- Job: closes the open rear of a robot's elbow housing, through which a motor and its plugs are reached.
- Datum: elbow axis (x = 0, forward along the forearm; y up; z across).
- Housing: flat rear face at x = −46, with a rounded outline from y = −39 to 43 and 72 mm wide. Its surface is already curving inward there.
- M3 threads in that face at y = 34 and y = −34, z = 0.
- Two cable brackets are screwed to the same face at (y 14, z −24) and (y 22, z 19). With their screw heads they stand 4.7 mm out of it.
- The elbow turns inside a fork: stay within 80 mm of the elbow axis.
- Indoors, some spatter; no load but handling.
- One per robot, 1,500 a year.

This is a light lid that is taken off for service, so I mould it in flame-retardant PC-ABS V0.

Its outside carries on the housing's curves and closes them 14 mm behind the joint face, at x = −60. The farthest point is then about 63 mm from the elbow axis, well inside the fork's 80 mm. The hollow takes the bracket feet and their screw heads.

The wall is about 2 mm. Two bosses, 9 mm across at the rim, stand on the M3 threads. Screw heads sit in wells, the lower one standing about 1.2 mm out at its middle as the surface slopes away there, and bear on 2.5 mm of plastic, so short M3 × 8 screws hold the cap. The rim is flat, and the mould parts there. A small flat on its edge takes the gate.

CAD program (build123d, mm):

```python
"""Elbow cap."""

import math
from collections import namedtuple
from functools import cache
from itertools import accumulate
from build123d import *

ELBOW_BACK = -46
ELBOW_ROWS = [(-60, -12, 12, 12, 2.2, 99), (-57, -22, 25, 23, 2.4, 99), (-53, -30, 33, 30, 2.6, 99), (-46, -39, 43, 36, 2.8, 99),
              (-36, -47, 52, 40, 3.2, 99), (-20, -54, 63, 42, 3.4, 99), (5, -57, 69, 42, 3.4, 99), (30, -53, 71, 42, 3.2, 99),
              (50, -47, 71, 42, 2.9, 99), (75, -37, 71, 43.5, 2.5, 99), (100, -29, 70, 47, 2.15, 99), (125, -29, 69, 49, 2, 99)]
CAP_WALL = 2
DRAFT = 1 / 40
ELBOW_CAP_SCREWS = [(34, 0), (-34, 0)]
ELBOW_SCREW_X = -48.5
HOLDER_STUD = 8
HOLDER_SLEEVE = (13, 18, 10)
X = Vector(1, 0, 0)
Y = Vector(0, 1, 0)


def polar(radius, angle, about=(0, 0)):
    return about[0] + radius * math.cos(math.radians(angle)), about[1] + radius * math.sin(math.radians(angle))


def frame(origin, x, z):
    return Plane(origin=origin, x_dir=x, z_dir=z).location


def corners(width, height, about=(0, 0)):
    return [(about[0] + i * width / 2, about[1] + k * height / 2) for i, k in ((-1, -1), (1, -1), (1, 1), (-1, 1))]


ALONG_X = frame((0, 0, 0), Y, X)  # its x, y, z are a link's Y, Z, X


def rod(d, z0, z1, at=(0, 0), draft=0):
    """A cylinder along Z; with draft it is d across at z1 and wider at z0."""
    place, length = Plane((*at, z0), (1, 0, 0), (0, 0, z1 - z0)), abs(z1 - z0)
    return Solid.make_cone(d / 2 + length * math.tan(math.radians(draft)), d / 2, length, place) if draft else Solid.make_cylinder(d / 2, length, place)


def slab(outline, z0, z1, corner=0):
    """A polygon drawn from z0 to z1, with its corners rounded."""
    with BuildPart() as prism:
        with BuildSketch(Plane.XY.offset(z0)) as plan:
            Polygon(*outline, align=None)
            if corner:
                fillet(plan.vertices(), corner)
        extrude(amount=z1 - z0, dir=(0, 0, 1))
    return prism.part.solid()


CLEARANCE = {2.5: 2.9, 3: 3.4, 4: 4.5, 5: 5.5, 6: 6.6, 8: 9, 10: 11}


def closed_curve(points, like=None):
    """A smooth closed wire through the points; curves of one loft take their pace from the same outline."""
    steps = [math.dist(a, b) for a, b in zip(like, like[1:] + like[:1])] if like else [1] * len(points)
    points, pace = [Vector(p) for p in points], [0, *accumulate(steps)]
    speed = ((points[1] - points[0]).length + (points[0] - points[-1]).length) / (steps[0] + steps[-1])
    start = Edge.make_spline(points, periodic=True, parameters=pace).tangent_at(0) * speed
    return Wire([Edge.make_spline([*points, points[0]], [start, start], parameters=pace, scale=False)])


def even_rows(rows, step=9):
    """Rows at even steps, on curves that pass through the given ones and never overshoot them."""
    gaps = [math.hypot(b[0] - a[0], max(abs(v - u) for u, v in zip(a[1:4], b[1:4]))) for a, b in zip(rows, rows[1:])]
    rates = [[(v - u) / h for u, v in zip(a, b)] for a, b, h in zip(rows, rows[1:], gaps)]
    slopes = [rates[0], *([2 * p * q / (p + q) if p * q > 0 else 0 for p, q in zip(a, b)] for a, b in zip(rates, rates[1:])), rates[-1]]
    count, out = round(sum(gaps) / step), []
    for i in range(count + 1):
        s, k = i * sum(gaps) / count, 0
        while k < len(gaps) - 1 and s > gaps[k]:
            s, k = s - gaps[k], k + 1
        t, h = s / gaps[k], gaps[k]
        out.append([(1 + 2 * t) * (1 - t) ** 2 * a + t * (1 - t) ** 2 * h * p + t * t * (3 - 2 * t) * b + t * t * (t - 1) * h * q
                    for a, b, p, q in zip(rows[k], rows[k + 1], slopes[k], slopes[k + 1])])
    return out


def section_points(x, y0, y1, half, n, flat, count=40, blend=22):
    """Points round one section: an ellipse (n = 2) or a fuller shape, blended into its flat."""
    middle, points = (y0 + y1) / 2, []
    for k in range(count):
        c, s = polar(1, 180 + 360 * (k + 0.5) / count)
        reach = ((abs(c) ** n + abs(s) ** n) ** (blend / n) + ((max(c, 0) * (y1 - middle) + 3 * DRAFT * abs(half * s)) / (flat - middle)) ** blend) ** (-1 / blend)
        draft = DRAFT * min(1, n - 2) * abs(half * s * reach)
        points.append(Vector(x, middle + (y1 - middle - draft) * c * reach, half * s * reach))
    return points


def hull(rows, wall=0, span=(-999, 999), upright=False):
    """A smooth solid along X (upright: along Y) through the rows; with a wall, the room inside it."""
    rows = even_rows(rows)
    grid, wires = [section_points(*row) for row in rows], []
    for i, (row, ring) in enumerate(zip(rows, grid)):
        points = []
        for k, p in enumerate(ring):
            normal = (ring[(k + 1) % len(ring)] - ring[k - 1]).cross(grid[min(i + 1, len(grid) - 1)][k] - grid[max(i - 1, 0)][k]).normalized()
            outward = (p - Vector(row[0], (row[1] + row[2]) / 2)).normalized()
            q = p - outward * (wall / max(abs(normal.dot(outward)), 0.33))
            points.append((q.Y, q.X, q.Z) if upright else q)
        if span[0] <= row[0] <= span[1]:
            wires.append(closed_curve(points))
    return Solid.make_loft(wires)


def span_x(x0, x1):
    return slab(corners(x1 - x0, 300, ((x0 + x1) / 2, 0)), -150, 150)


@cache
def elbow_hull(wall=0):
    return hull(ELBOW_ROWS, wall)


Moulded = namedtuple("Moulded", "outer room bosses holes")


def screw_hole(m, z0, seat, z1, at):
    """A clearance hole from z0 to the head's seat, and the head's well from there to z1; for an M8 stud, which this cap has not, they take a sleeve."""
    hole, well = (HOLDER_SLEEVE[0] + 0.6, HOLDER_SLEEVE[1] + 1) if m == HOLDER_STUD else (CLEARANCE[m], 1.5 * m + 2)
    return rod(hole, seat, z0, at, 0.6).fuse(rod(well, z1, seat, at, 1))


def cap_shell(skin, rows, rim, screws, seat):
    """The rear end of a hull, cut off at its rim."""
    tip = rows[0][0]
    inner = [(x + CAP_WALL * max(0, (rim + 4 - x) / (rim + 4 - tip)), y0 + by, y1 - by, half - by, *rest)
             for k, (x, y0, y1, half, *rest) in enumerate(rows[:6]) for by in [CAP_WALL * min(1.1, k / 2.2)]]
    return Moulded(skin & span_x(tip - 5, rim), hull(inner) & span_x(tip - 5, rim + 0.2),
                 [ALONG_X * rod(9, tip - 1, rim, at, 1) for at in screws], [ALONG_X * screw_hole(3, rim, seat, tip - 1, at) for at in screws])


def elbow_shell():
    return cap_shell(elbow_hull(), ELBOW_ROWS, ELBOW_BACK, ELBOW_CAP_SCREWS, ELBOW_SCREW_X)


def moulding(shell, *gate_land):
    """gate_land: a small flat on the rim, at which the gate is cut off"""
    with BuildPart() as cover:
        add(shell.outer)
        add(shell.room.cut(*shell.bosses) if shell.bosses else shell.room, mode=Mode.SUBTRACT)
        add(shell.holes, mode=Mode.SUBTRACT)
        for land in gate_land:
            add(land)
    return cover.part


def elbow_gate(length):
    return slab(corners(1.5, 3, (ELBOW_BACK - 0.75, 2)), 34.5, 34.5 + length)


result = moulding(elbow_shell(), elbow_gate(1.5))
```
